- Job: close the upper front of a drone's body, between a lift-off cover and the nose panel. It stays in place when the cover comes off.
- Datum: floor under the body's centre, z up, nose toward -y, mm.
- Follow the body's surface: half width by half length 322 × 645 at z 410, 339 × 650 at z 463 to 471, 331 × 598 at z 560, 303 × 519 at z 612, as rounded ovals.
- Cover's edge: (0, -553, 594), (±146, -527, 585), (±216, -443, 592). It must lift past freely.
- A rubber strip, 26 wide, is glued behind the hood's edge along the cover, out to x ±172, and seals under the cover.
- Side windows lie behind the edges that run from (±225, -420, 597) through (±187, -564, 509) to (±152, -608, 456), their faces 2.1 under the body's surface.
- The nose panel lies on the hood from z 443 downward at the middle.
- Airflow, light rain and a leaning hand; 100 a year, with cheap tools.

The hood is a small, curved panel whose visible edges have to match three neighbours. I form it in PC-ABS over a raised tool and rout the outline, so accuracy comes from the trimming.

The front stands almost upright while the top slopes back. Pulled straight up, the front would drag on the tool. I therefore tilt the pull 25 degrees toward the nose, and lay out the trimmed outline along that direction.

The skin is 2 mm thick. With windows 2.1 mm under the surface, that leaves 0.1 mm for the bond behind the side edges. Along the cover the edge is set back 2 mm toward the nose, measured along the outline's length and not square to the edge. The seam comes out about 4 mm wide at the middle, but this setback alone would leave only about 1 mm from x ±190 to ±215, where the edge runs steeply back, and the cover could rub as it lifts. I therefore move that stretch another 1 mm outward, away from the cover, which makes the seam there about 2 mm wide. The seam is also open to rain for about 80 mm a side, between the end of the rubber strip at x ±172 and the windows at about x ±216. I ask the strip's designer to run it on along the edge by those 80 mm, with its front side cut to butt against the windows. The hood's back is clear for it; until the strip is longer, the need for light rain isn't met. At the middle of the front, the hood runs down to z 425, which gives 18 mm of lap under the nose panel for glue.

The model, in FreeCAD:

```python
"""Hood. Its origin lies at (0, -648, 425) from the brief's datum, and its z runs along the pull, 25 degrees from upright toward the nose."""

import math
import FreeCAD as App
import Part
from FreeCAD import Vector

POD_ROWS = [(238, 205, 545, 4), (239, 238, 580, 4), (266, 258, 610, 3.8), (335, 288, 634, 3.1), (410, 322, 645, 2.52), (452, 339, 650, 2.4), (482, 339, 650, 2.4),
            (560, 335, 606, 2.35), (612, 308, 524, 2.3), (654, 250, 420, 2.3), (682, 177, 322, 2.4), (706, 146, 250, 2.5), (723, 85, 140, 2.3), (727, 20, 35, 2)]
SKIN = 2
SEAM = 2
STEEP_SEAM = 1  # outward as well, at the seam's last two corners, where it runs steeply back
HOOD_SEAM = [(0, -556, 592, 0), (83, -553, 588, 220), (147, -529, 584, 130), (194, -486, 584, 120), (216, -443, 592, 100)]  # x, y, z, radius
HOOD_SIDE = [(225, -420, 597, 0), (217, -497, 554, 150), (187, -564, 509, 250), (160, -603, 471, 100), (135, -622, 425, 0)]
HOOD_TILT, HOOD_FOOT = 25, (0, -648, 425)


def outline(corners):
    """A face from corners (x, y, radius)."""
    points, ends, edges = [Vector(x, y, 0) for x, y, _ in corners], [], []
    for before, corner, after, (_, _, radius) in zip([points[-1], *points], points, [*points[1:], points[0]], corners):
        back, on = (before - corner).normalize(), (after - corner).normalize()
        half_angle = back.getAngle(on) / 2
        setback = radius / math.tan(half_angle)
        middle = corner + (back + on).normalize() * (radius / math.sin(half_angle) - radius)
        ends.append((corner + back * setback, middle, corner + on * setback))
    for (start, middle, end), (following, _, _) in zip(ends, [*ends[1:], ends[0]]):
        if (end - start).Length > 1e-6:
            edges.append(Part.Arc(start, middle, end).toShape())
        if (following - end).Length > 1e-6:
            edges.append(Part.LineSegment(end, following).toShape())
    return Part.Face(Part.Wire(edges))


def both_sides(half):
    """The corners of a whole outline from those of its right half; corners on the centre line drop out."""
    half = [c for c in half if c[0]]
    return half + [(-c[0], *c[1:]) for c in reversed(half)]


def pod_ring(z, half_x, half_y, fullness, count=32):
    """Points round one level of the pod, from the tail."""
    ways = [(-math.sin(2 * math.pi * k / count), math.cos(2 * math.pi * k / count)) for k in range(count)]
    reach = [(abs(a) ** fullness + abs(b) ** fullness) ** (-1 / fullness) for a, b in ways]
    return [Vector(half_x * r * a, half_y * r * b, z) for (a, b), r in zip(ways, reach)]


def pod(inset):
    """The pod as one smooth solid, its surface set in by the same amount everywhere."""
    rows = POD_ROWS
    for _ in range(2):  # round the corners between the rows
        cut = [tuple(u + (v - u) * t for u, v in zip(a, b)) for a, b in zip(rows, rows[1:]) for t in (0.25, 0.75)]
        rows = [rows[0], *cut[1:-1], rows[-1]]
    rings, levels = [pod_ring(*row) for row in rows], []
    for i, ring in enumerate(rings):
        points = []
        for k, point in enumerate(ring):
            out = Vector(0, 0, 1 if i else -1)
            if 0 < i < len(rings) - 1:
                up = (rings[i + 1][k] - point).normalize() + (point - rings[i - 1][k]).normalize()
                out = (ring[(k + 1) % len(ring)] - ring[k - 1]).cross(up).normalize()
            points.append(point - out * inset)
        curve = Part.BSplineCurve()
        curve.interpolate(Points=points, PeriodicFlag=True, Parameters=[float(k) for k in range(len(ring) + 1)])
        levels.append(Part.Wire([curve.toShape()]))
    return Part.makeLoft(levels, True, False, False, 8)


def layer(outer, inner):
    return pod(outer).cut(pod(inner))


HOOD_PLANE = App.Placement(Vector(*HOOD_FOOT), App.Rotation(Vector(1, 0, 0), HOOD_TILT))


def hood_plan():
    """The hood's outline, seen along its pull."""
    to_local = HOOD_PLANE.inverse()
    corners = [(to_local.multVec(Vector(x, y, z)), r) for x, y, z, r in HOOD_SEAM + HOOD_SIDE]
    half = [(p.x + STEEP_SEAM * (k in (3, 4)), p.y - SEAM * (k <= len(HOOD_SEAM)), r) for k, (p, r) in enumerate(corners)]
    return outline(both_sides(half + [(half[-1][0], -40, 0)]))


skin = layer(0, SKIN).transformed(HOOD_PLANE.inverse().toMatrix())
hood = skin.common(hood_plan().extrude(Vector(0, 0, 300)))

result = hood.removeSplitter()
Part.show(result)
```
